Electronics giving off 50 W sit in a plastic hull whose floor lies in water. Design the plate that carries and cools them, 20 a year. It will be glued to the floor.

Origin: hull axis, millimetres. Pressed-in fasteners go at:
- M3: x = 140, 108, -176, -144 at y = -86 and -26; (-24,-178), (32,-178); (-104,-150), (-104,-82); (140,4), (140,76).
- M4: x = ±65 at y = 88 and 168.
- M5: (135,110), (-115,100), (136,-122), (180,45), (-132,0), (92,0).
- Standoffs, 4.2 mm holes: x = 75, 23, -65 at y = -150 and -90.

Two grooves in the floor, 62 mm wide and 12 mm deep, run at 45° with their middles 62 mm either side of the axis. Only the three flat lands that they leave take glue. Two pips on the floor, 22 mm across, at radius 210, -45° and 135°, locate it. A leak probe, 16 x 24 mm, at (-83,-171), must stay reachable from above. The plate comes in flat through a 424 mm opening, where a rib at 135° reaches in to radius 207.5.

Plastic hardly spreads heat, so each unit would warm only the floor beneath it. A sheet of 5052 aluminium, 2 mm thick, carries the heat sideways to the whole glued area. It is also thick enough to hold clinched studs, so no screw pierces the hull.

The disc is 420 mm across, which leaves 2 mm all round in the opening. Two round notches of 11.6 mm radius fit over the pips and fix both place and angle. The one at 135° also lets the plate past the rib on its way in.

All 30 fastener holes and the outline are cut in one laser pass, so the units' places need no marking out. A slot 30 mm wide leaves the leak probe open from above.

CAD program (build123d, mm):

```python
"""Heat spreader."""

import math
from build123d import *

BOW = 45
DECK_Z, DECK_T = 260, 8
FLOAT_H = 70
LOWER_TOP = DECK_Z - DECK_T - FLOAT_H  # lower deck
WALL = 2.5
SEAM_Z = LOWER_TOP + WALL
BOWL_DEPTH = 32
FLOOR_Z = SEAM_Z - BOWL_DEPTH
BEAD_ASIDE = 62
BEAD_DEPTH = 12
PIP_ANGLES = (BOW - 90, BOW + 90)
SPREADER_R, SPREADER_T, PIP_NOTCH_R = 210, 2, 11.6
SPREADER_BOND = 0.8  # the elastic adhesive under the spreader, kept so thick by glass beads in it
SPREADER_Z = FLOOR_Z + SPREADER_BOND
SPREADER_TOP = SPREADER_Z + SPREADER_T
BATTERY_AT = (-20, 0)
STRAP_STUD_X = 112
PILLAR_AT = ((135, 110), (-115, 100), (136, -122), (180, 45))
CLINCH_D = 4.2
ESC_AT = tuple((x, -56) for x in (140, 108, -176, -144))
ESC_EAR = 30
CONTACTOR_AT = (4, -178)
CONTACTOR_EAR = 28
FUSE_AT = (-104, -116)
FUSE_EAR = 34
REGULATOR_AT = (140, 40)
REGULATOR_EAR = 36
PC_AT = (0, 128)
PC_HOLES = tuple((x, y) for x in (-65, 65) for y in (-40, 40))  # M4
PROBE_X, PROBE_WINDOW_W = -180, 30
STANDOFF_H = 20
POWER_AT = (5, -120)
POWER_HOLES = tuple((x, y) for x in (-70, -18, 70) for y in (-30, 30))


def polar(r, angle):
    return r * math.cos(math.radians(angle)), r * math.sin(math.radians(angle))


STRAP_HOLES = ((-STRAP_STUD_X, 0), (STRAP_STUD_X, 0))


def spots(place, points):
    """Points of a unit as they lie on the plate that carries it."""
    return [tuple((place * Pos(*p)).position)[:2] for p in points]


def ears(reach):
    return (0, -reach), (0, reach)


ESC_PLACES = [Pos(*at, SPREADER_TOP) * Rot(0, 0, 180) for at in ESC_AT]
BATTERY_ON, FUSE_ON, REGULATOR_ON, PC_ON = (Pos(*at, SPREADER_TOP) for at in (BATTERY_AT, FUSE_AT, REGULATOR_AT, PC_AT))
CONTACTOR_ON = Pos(*CONTACTOR_AT, SPREADER_TOP) * Rot(0, 0, 90)
POWER_Z = SPREADER_Z + STANDOFF_H
POWER_ON = Pos(*POWER_AT, POWER_Z) * Rot(0, 0, 180)
PROBE_ON = Rot(0, 0, BOW) * Pos(PROBE_X, -BEAD_ASIDE, FLOOR_Z - BEAD_DEPTH)
EAR_SPOTS = [p for place, reach in (*[(e, ESC_EAR) for e in ESC_PLACES], (CONTACTOR_ON, CONTACTOR_EAR), (FUSE_ON, FUSE_EAR), (REGULATOR_ON, REGULATOR_EAR))
             for p in spots(place, ears(reach))]
POWER_SPOTS, PC_SPOTS, STRAP_SPOTS = spots(POWER_ON, POWER_HOLES), spots(PC_ON, PC_HOLES), spots(BATTERY_ON, STRAP_HOLES)


def spreader_outline():
    with BuildSketch(mode=Mode.PRIVATE) as plan:
        Circle(SPREADER_R)
        with Locations(*[polar(SPREADER_R, a) for a in PIP_ANGLES]):
            Circle(PIP_NOTCH_R, mode=Mode.SUBTRACT)
        with Locations(*spots(PROBE_ON, [(-PROBE_WINDOW_W / 2, 0)])):
            SlotCenterToCenter(PROBE_WINDOW_W, PROBE_WINDOW_W, rotation=BOW, mode=Mode.SUBTRACT)
    return plan.sketch


# Bonded on the floor's three lands with elastic, heat-conducting adhesive: it stiffens the floor, cools the units and places them all by its studs
with BuildPart() as plate:
    with BuildSketch():
        add(spreader_outline())
        for points, d in ((EAR_SPOTS, 3), (PC_SPOTS, 4), ((*PILLAR_AT, *STRAP_SPOTS), 5), (POWER_SPOTS, CLINCH_D)):
            with Locations(*points):
                Circle(d / 2, mode=Mode.SUBTRACT)
    extrude(amount=SPREADER_T)

result = plate.part
```
